The only cable of a rental microscope stage plugs into a 25-way D-sub in a thin sheet cover, and people yank it with 100 N. This part must take that load into the frame. Datum: the connector's centre, on the back of its flange. The flange is 53 x 12.5 mm, with M3 screw locks 47.04 mm apart. The connector's body, 39.6 mm long, reaches 6 mm back to a circuit board, 70 mm long and centred on it, held by M2.5 screws at x = ±31, 2.5 mm up.

The frame's edge face is 14 mm behind the datum and spans 1 to 10.3 mm above the centre, with M3 threads at x = ±40 and ±47, 5.5 mm up; a cover closes it above that. An upward pull acts 55 mm out from this face. A 7 mm bundle of leads also needs holding by a P-clip with an M3 screw at x = -46.5, 17.5 mm below the centre. Build 200 a year.

An upward pull is the worst case: it tips the bracket about the upper edge of its feet. I run the feet up to 9.5 mm, so the screws have a 4 mm lever there. Each of the four then takes 100 x 55 / (4 x 4) = 340 N. Cover and flange are clamped to the bracket by the screw locks, so the sheet is not part of that path.

The bracket is milled from 6061-T6. Between its feet it is a 6 mm bar, as thick as the connector's body is deep, so flange and board each lie flat on one face. A notch 41 mm wide, open below, lets the body through.

The feet are 14 mm deep and 15 wide, with two M3 screws in each, heads sunk 3.2 mm. A 9 mm wide leg reaches down at one end to 17.5 mm below the centre and carries the thread for the P-clip. Overall length is 102 mm.

The part in FreeCAD (millimetres):

```python
"""Connector bracket. Stands on the frame's edge face, between the D-sub's flange and the board. The screw locks clamp cover and flange to it. Built on its outer face"""

import math
import FreeCAD as App
import Part
from FreeCAD import Vector

CORNER_R = 2.5  # milled inside corners
SHEET = 1.21  # covers; also their inner bend radius
INSERT_D = 5
PITCH = {2: 0.4, 2.5: 0.45, 3: 0.5, 4: 0.7, INSERT_D: 0.5}
CORE = {d: round(d - pitch, 2) for d, pitch in PITCH.items()}
CLEAR = {2: 2.4, 2.5: 2.9, 3: 3.4, 4: 4.5}
HEAD_BORE = {2: 4.2, 2.5: 4.8, 3: 6}
Y_SCREW_X = 135
Y_COVER_OUT = 184
BED_OUT = 33
BED_TAP = 5.3
DSUB_FLANGE = (53, 12.5, 0.8)
DSUB_LOCKS = 47.04
DSUB_BODY = 6
LOCK_HOLES = [(s * DSUB_LOCKS / 2, 0) for s in (-1, 1)]
CONNECTOR_L, CONNECTOR_Y, CONNECTOR_NOTCH, CONNECTOR_FOOT_X = 102, (-5.5, 9.5), (20.5, 5.3), 36
CONNECTOR_H = Y_COVER_OUT - SHEET - DSUB_FLANGE[2] - Y_SCREW_X - BED_OUT  # from the flange to the frame's edge face
CONNECTOR_HOLES = [(s * x, 5.5) for s in (-1, 1) for x in (40, 47)]
CONNECTOR_SINK = 3.2
CONNECTOR_LEG_W, CONNECTOR_LEG_END = 9, -17.5  # its leg holds the loom
BOARD_SCREWS = [(s * 31, 2.5) for s in (-1, 1)]
ABOVE = Vector(0, 0, 1)
FRONT = Vector(0, -1, 0)


def at_height(points, z):
    return [Vector(x, y, z) for x, y in points]


def round_corners(shape, corners, radius):
    """Rounds the upright edges of a plate that stand on the given corners."""
    edges = [
        e for e in shape.Edges
        if any(all(math.dist((v.X, v.Y), c) < 0.01 for v in e.Vertexes) for c in corners)
    ]
    return shape.makeFillet(radius, edges)


def drilled(shape, places, d, depth, way=ABOVE):
    """Holes from their mouths at places; way points out of the mouth."""
    for place in places:
        shape = shape.cut(Part.makeCylinder(d / 2, depth, place, way * -1))
    return shape


def core_depth(size, depth):
    """How deep the tap drill goes for a blind thread."""
    return round(depth + 1.6 * PITCH[size], 1)


def tapped(shape, places, size, depth, way=ABOVE):
    """Blind threads, with the tap drill's hole below them."""
    shape = drilled(shape, places, size, depth, way)
    return drilled(shape, places, CORE[size], core_depth(size, depth), way)


def counterbored(shape, places, size, sink, depth):
    shape = drilled(shape, places, CLEAR[size], depth)
    return drilled(shape, places, HEAD_BORE[size], sink)


def connector_leg_hole():
    return Vector((CONNECTOR_LEG_W - CONNECTOR_L) / 2, CONNECTOR_LEG_END, -DSUB_BODY / 2)


half, (low, high), (notch_x, notch_y) = CONNECTOR_L / 2, CONNECTOR_Y, CONNECTOR_NOTCH
leg_x = CONNECTOR_LEG_W - half
plan = [
    (-half, CONNECTOR_LEG_END),
    (leg_x, CONNECTOR_LEG_END),
    (leg_x, low),
    (-notch_x, low),
    (-notch_x, notch_y),
    (notch_x, notch_y),
    (notch_x, low),
    (half, low),
    (half, high),
    (-half, high),
]
outline = Part.makePolygon(at_height(plan + plan[:1], 0))
bracket = Part.Face(outline).extrude(Vector(0, 0, -DSUB_BODY))
bracket = round_corners(bracket, [(leg_x, low), (-notch_x, notch_y), (notch_x, notch_y)], CORNER_R)

# feet
feet = [
    Part.makeBox(half - CONNECTOR_FOOT_X, high - low, CONNECTOR_H - DSUB_BODY, Vector(x, low, -CONNECTOR_H))
    for x in (-half, CONNECTOR_FOOT_X)
]
bracket = bracket.multiFuse(feet).removeSplitter()

bracket = counterbored(bracket, at_height(CONNECTOR_HOLES, 0), 3, CONNECTOR_SINK, CONNECTOR_H)
bracket = drilled(bracket, at_height(LOCK_HOLES, 0), 3, DSUB_BODY)
bracket = drilled(bracket, at_height(BOARD_SCREWS, 0), 2.5, DSUB_BODY)
bracket = tapped(bracket, [connector_leg_hole()], 3, BED_TAP, FRONT)

result = bracket
Part.show(result)
```
